We need a cover for a 1,200 mm roller brush, to keep its spray down and carry the nozzles. 300 a year.

Datum: the brush axis at mid-length. The brush is 150 mm across; the glass is 58 mm below.
- A rail, 30 mm square, runs behind the brush: front face 23 aft, rear face 53 aft, top 103.5 up. Its rear slot, 88.5 up, takes M6. A stop angle is screwed there at 45 mm either side of the middle. Hinge feet fill 251 to 325 mm either side.
- Four nozzles stand 116 ahead, at 145 and 435 mm either side. Their fittings need a level seat 44 up, and 9.7 mm threads pass it.
- A strip brush hangs inside the front, with M4 screws 4 up, at 194 and 594 mm either side. The head's end plates stand under the hood, 604 to 609 mm either side; the screws at 594 go into threaded blocks on them, and so hold the hood's ends.

People lift the head near its middle with about 100 N, in gloves.

One sheet does it all: 1.2 mm 5052-H32, laser-cut, folded four times and powder-coated. The folds make it stiff over its 1,220 mm.

The front wall drops to 12 mm below the axis and carries the strip brush. Above it a level ledge seats the nozzle fittings 44 mm up, with 10 mm holes. A slope then rises to the top, which lies level with the top of the rail.

Two ears, 42 mm wide, cross the rail just inboard of the hinge feet. Between them a slot 416 mm long leaves 22 mm in front of the rail, so hands lift by the rail and not by thin sheet. A strip over the rail folds down its rear face. It is held at 170 mm either side, and the stop angle's screws clamp it again at 45 mm. Its holes are 6.6 mm.

Outboard of the ears the top runs on to 24 mm aft, 1 mm past the rail's front face. If it stopped 22 mm short of the rail there too, two gaps, each 360 mm long, would lie open above the brush and let spray up, though no hand needs them. These wings end 600 mm either side, 4 mm clear of the end plates.

CAD program (FreeCAD, mm):

```python
"""Hood."""

import math

import FreeCAD as App
import Part
from FreeCAD import Vector

SIDES = (1, -1)
CLEAR = {3: 3.4, 4: 4.5, 5: 5.5, 6: 6.6, 8: 9.0}
SKIN = 1.2  # the sheet; bends have one thickness of inner radius
SERIES_30 = (30, 8.2, 2.2, 16.5, 5.3, 6, 6.8, 2)
DEPTH_FIX_X = 45
HEAD_RAIL_U = 38
HEAD_RAIL_V = 88.5
HEAD_CELL = SERIES_30[0]
HOOD_HALF, HOOD_FRONT, HOOD_HEM, HOOD_LEDGE, HOOD_KNEE, HOOD_CREASE, HOOD_REAR = 610, -129, -12, 44, -103, -73, 1
HOOD_TOP = HEAD_RAIL_V + HEAD_CELL / 2 + SKIN
GRIP_HALF, GRIP_FRONT, EAR_WIDTH, EAR_REAR = 208, 25, 42, 64
GRIP_DROP, GRIP_SCREWS = 26, 170
WING_HALF, WING_REAR = 600, 24  # outboard of the ears the top shuts the gap to the rail, clear of the end plates
SKIRT_SCREW_X = (594, 194)
SKIRT_SCREW_V = 4
NOZZLE_X = (145, 435)
SPRAY_U = -116


def folded(thickness, half_width, *middle):
    """A folded sheet along the middle line (y, z) of its section, half_width to each side of x = 0."""
    radius = 1.5 * thickness
    points = [Vector(-half_width, y, z) for y, z in middle]
    runs = [(q - p).normalize() for p, q in zip(points, points[1:])]
    normals = [Vector(1, 0, 0).cross(run) for run in runs]

    # points of the middle line with the sheet's normal there; each bend has a start, a middle and an end
    stations = [(points[0], normals[0])]
    for i, corner in enumerate(points[1:-1]):
        bend = runs[i].getAngle(runs[i + 1])
        setback = radius * math.tan(bend / 2)
        across = (normals[i] + normals[i + 1]).normalize()
        inward = 1 if normals[i].dot(runs[i + 1]) > 0 else -1
        crown = corner + across * (inward * radius * (1 / math.cos(bend / 2) - 1))
        stations += [
            (corner - runs[i] * setback, normals[i]),
            (crown, across),
            (corner + runs[i + 1] * setback, normals[i + 1]),
        ]
    stations.append((points[-1], normals[-1]))

    # out along one skin and back along the other
    out = [p + n * (thickness / 2) for p, n in stations]
    home = [p - n * (thickness / 2) for p, n in reversed(stations)]
    edges = []
    for skin, other in ((out, home), (home, out)):
        for i in range(0, len(skin) - 1, 3):
            if i > 0:
                edges.append(Part.Arc(skin[i - 2], skin[i - 1], skin[i]).toShape())
            edges.append(Part.LineSegment(skin[i], skin[i + 1]).toShape())
        edges.append(Part.LineSegment(skin[-1], other[0]).toShape())
    section = Part.Face(Part.Wire(edges))
    return section.extrude(Vector(2 * half_width, 0, 0))


def plate(x0, x1, y0, y1):
    """A flat piece of the top."""
    return Part.makeBox(x1 - x0, y1 - y0, SKIN, Vector(x0, y0, HOOD_TOP - SKIN))


half, back = SKIN / 2, HEAD_RAIL_U + HEAD_CELL / 2
top, root = HOOD_TOP - half, back - 2 * SKIN
hood = folded(SKIN, HOOD_HALF, (HOOD_FRONT + half, HOOD_HEM), (HOOD_FRONT + half, HOOD_LEDGE - half), (HOOD_KNEE, HOOD_LEDGE - half), (HOOD_CREASE, top), (HOOD_REAR, top))
flange = folded(SKIN, GRIP_HALF - 2, (root, top), (back + half, top), (back + half, HOOD_TOP - GRIP_DROP))

plates = [
    plate(GRIP_HALF, GRIP_HALF + EAR_WIDTH, HOOD_REAR, EAR_REAR),
    plate(-GRIP_HALF - EAR_WIDTH, -GRIP_HALF, HOOD_REAR, EAR_REAR),
    plate(GRIP_HALF, WING_HALF, HOOD_REAR, WING_REAR),
    plate(-WING_HALF, -GRIP_HALF, HOOD_REAR, WING_REAR),
    plate(-GRIP_HALF, GRIP_HALF, GRIP_FRONT, root),
]
hood = hood.multiFuse(plates + [flange]).removeSplitter()

holes = []
for s in SIDES:
    for x in SKIRT_SCREW_X:
        holes.append(Part.makeCylinder(CLEAR[4] / 2, SKIN, Vector(s * x, HOOD_FRONT, SKIRT_SCREW_V), Vector(0, 1, 0)))
    for x in NOZZLE_X:
        holes.append(Part.makeCylinder(10 / 2, SKIN, Vector(s * x, SPRAY_U, HOOD_LEDGE - SKIN)))
    for x in (GRIP_SCREWS, DEPTH_FIX_X):
        holes.append(Part.makeCylinder(CLEAR[6] / 2, SKIN, Vector(s * x, back, HEAD_RAIL_V), Vector(0, 1, 0)))

result = hood.cut(holes)
Part.show(result)
```
